This flat plate is the hub of a 51 g racing quadcopter; everything else hangs on it. Datum: its centre, +y forward.

- Four arms, 9 mm wide, lie on top along the diagonals. Each has two M1.4 screws at radius 25 mm, 2.5 mm either side of its centreline.
- Under each arm a leg 1.2 mm thick sends up a square-ended tab, from radius 17.4 to 21.6 mm, to be bonded in.
- Four standoffs with M1.4 screws stand at (±12, ±18).
- A speed controller, 13 x 10.5 mm, is taped under each edge, from 12.7 to 23.2 mm out and 3.3 mm to one side of the edge's middle. Its supply wires and one turn of 8 mm tape pass through the plate at its inner side.

A hard landing puts 20 N on the plate and 130 N mm into each arm's root. The shop has no carbon laminate. Need: 2,000 a year, some damp.

The plate has to be light and flat, with many openings, and at 2,000 a year routing needs no tool. I use 1.2 mm phenolic laminate.

The outline is a 44.4 mm square with its corners cut off 26.9 mm from the centre. That leaves flats 9 mm long before rounding, the same as the arms' width, and 1.1 mm of sheet outside the screw holes.

Each edge has a 16.6 x 3.2 mm slot, centred 12.3 mm out, for the wires and the tape. Between neighbouring slots 4.7 mm of web remains.

The tab slots are 1.45 mm wide, which gives the epoxy 0.25 mm in all. Their straight part is 4.4 mm long, so a square tab enters although the cutter leaves round ends.

At the arm's screws the plate is 12.8 mm wide, less two 1.6 mm holes. If it took the whole 130 N mm there, the stress would be 130 / (9.6 x 1.2² / 6) = 56 MPa, under half the laminate's strength of roughly 130.

The model, in OpenSCAD:

```openscad
// Centre plate.

$fn = 96;

SHEET = 1.2;
PLATE_HALF = 22.2;
PLATE_CORNER = 26.9;
SLOT_AT = 12.3;
SLOT_LENGTH = 16.6;
SLOT_WIDTH = 3.2;
SCREW_HOLE = 1.6;
ROOT_SCREWS = [for (side = [1, -1]) [25, side * 2.5]];
TAB_LENGTH = 4.4;
TAB_PLAY = 0.25;
ROOT_TAB_AT = 19.6;
POST_X = 12;
POST_Y = 18;
POSTS = [for (sx = [1, -1], sy = [1, -1]) [sx * POST_X, sy * POST_Y]];
ROUTED_RADIUS = 0.8;
ARMS = [45, 135, 225, 315];

eps = 0.01;

// A slot along x, its length taken between the centres of its ends.
module slot(length, width) {
    hull()
        for (side = [1, -1])
            translate([side * length / 2, 0])
                circle(d = width);
}

module outline() {
    offset(r = ROUTED_RADIUS)
        offset(delta = -ROUTED_RADIUS)
            intersection() {
                square(2 * PLATE_HALF, center = true);
                rotate(45)
                    square(2 * PLATE_CORNER, center = true);
            }
}

module plate_holes() {
    for (arm = ARMS)
        rotate(arm)
            for (p = ROOT_SCREWS)
                translate(p)
                    circle(d = SCREW_HOLE);
    for (p = POSTS)
        translate(p)
            circle(d = SCREW_HOLE);
}

module plate() {
    difference() {
        linear_extrude(SHEET)
            outline();
        translate([0, 0, -eps])
            linear_extrude(SHEET + 2 * eps) {
                for (angle = [0, 90, 180, 270])
                    rotate(angle)
                        translate([SLOT_AT, 0])
                            rotate(90)
                                slot(SLOT_LENGTH - SLOT_WIDTH, SLOT_WIDTH);
                for (arm = ARMS)
                    rotate(arm)
                        translate([ROOT_TAB_AT, 0])
                            slot(TAB_LENGTH, SHEET + TAB_PLAY);
                plate_holes();
            }
    }
}

plate();
```
